A transformer holds 2,350 l of oil, which swells by about 140 l between a cold start and full load. The body of a lying vessel above the tank must take that up, at no more than the oil's own head, outdoors. Two cradles, 20 thick and 700 apart between their middles, carry it. An oil pipe, Ø60.3, comes up from below, midway between them. Flat discs will be welded on the ends; one has the air breather, 170 above the vessel's axis, which must stay above the oil. Twenty vessels a year are planned.

With hardly any pressure, the shell only has to hold its shape and be welded tight. I roll it from S235 sheet, 4 thick, to Ø470 and 1,000 long, and weld one seam. The blank is 1,464 wide, so it comes from a standard sheet of 1,500. The length reaches 140 past each cradle.

The only opening is a hole of 60.5 in the underside at mid-length, into which the oil pipe is welded.

The oil's swelling sets the length. A shell 750 long would span the cradles, but it holds 126 l, of which about 113 l lies below a breather set 170 above the axis. That covers a change of some 64 K in the oil, where the full 140 l takes 80 K. At 1,000 long the shell holds 168 l, about 151 l of it below the breather.

The oil's level must show too, and nothing shows it yet. Too little would let air into the tank, and too much would reach the breather. Before the vessel is made, the end disc without the breather must get an oil level gauge that reads from 200 below the axis to 150 above it, and I ask the disc's designer for it. Between those marks the shell holds 143 l, enough for the full 140 l; at 750 long it would hold 107 l, enough for some 61 K. The oil of the coldest start belongs at the lower mark, and a warmer filling gets 1.75 l more for each kelvin above that. The model below is the shell alone, without the end discs and the gauge.

The part in build123d (millimetres):

```python
"""Conservator shell. It is drawn on end: its axis runs along z from one end at z = 0, and its underside faces -y."""

from math import cos, radians, sin
from build123d import *

Z = Vector(0, 0, 1)
WELD_GAP = 0.2  # a hole is so much wider than the pipe that is welded into it
DN50 = (60.3, 4, 120)
CONSERVATOR_D = 470
CONSERVATOR_L = 1000  # the oil swells by 140 l, which must fit between the level gauge's marks
CONSERVATOR_T = 4
ON_BASE = (Align.CENTER, Align.CENTER, Align.MIN)


def at(origin, z=Z, x=None):
    """The place of a piece whose own z and x axes point along z and x."""
    return Plane(origin=origin, x_dir=x, z_dir=z).location


def polar(radius, angle, z=0):
    return Vector(radius * cos(radians(angle)), radius * sin(radians(angle)), z)


def boss(start, way, length, d, mode=Mode.ADD):
    with Locations(at(start, way)):
        Cylinder(d / 2, length, align=ON_BASE, mode=mode)


def bore(start, way, length, d):
    boss(start, way, length, d, Mode.SUBTRACT)


d = CONSERVATOR_D
wall = CONSERVATOR_T
length = CONSERVATOR_L
ports = [(-90, CONSERVATOR_L / 2, DN50[0])]

with BuildPart() as part:
    Cylinder(d / 2, length, align=ON_BASE)
    bore((0, 0, 0), Z, length, d - 2 * wall)
    for angle, z, size in ports:
        bore((0, 0, z), polar(1, angle), d, size + WELD_GAP)

result = part.part
```
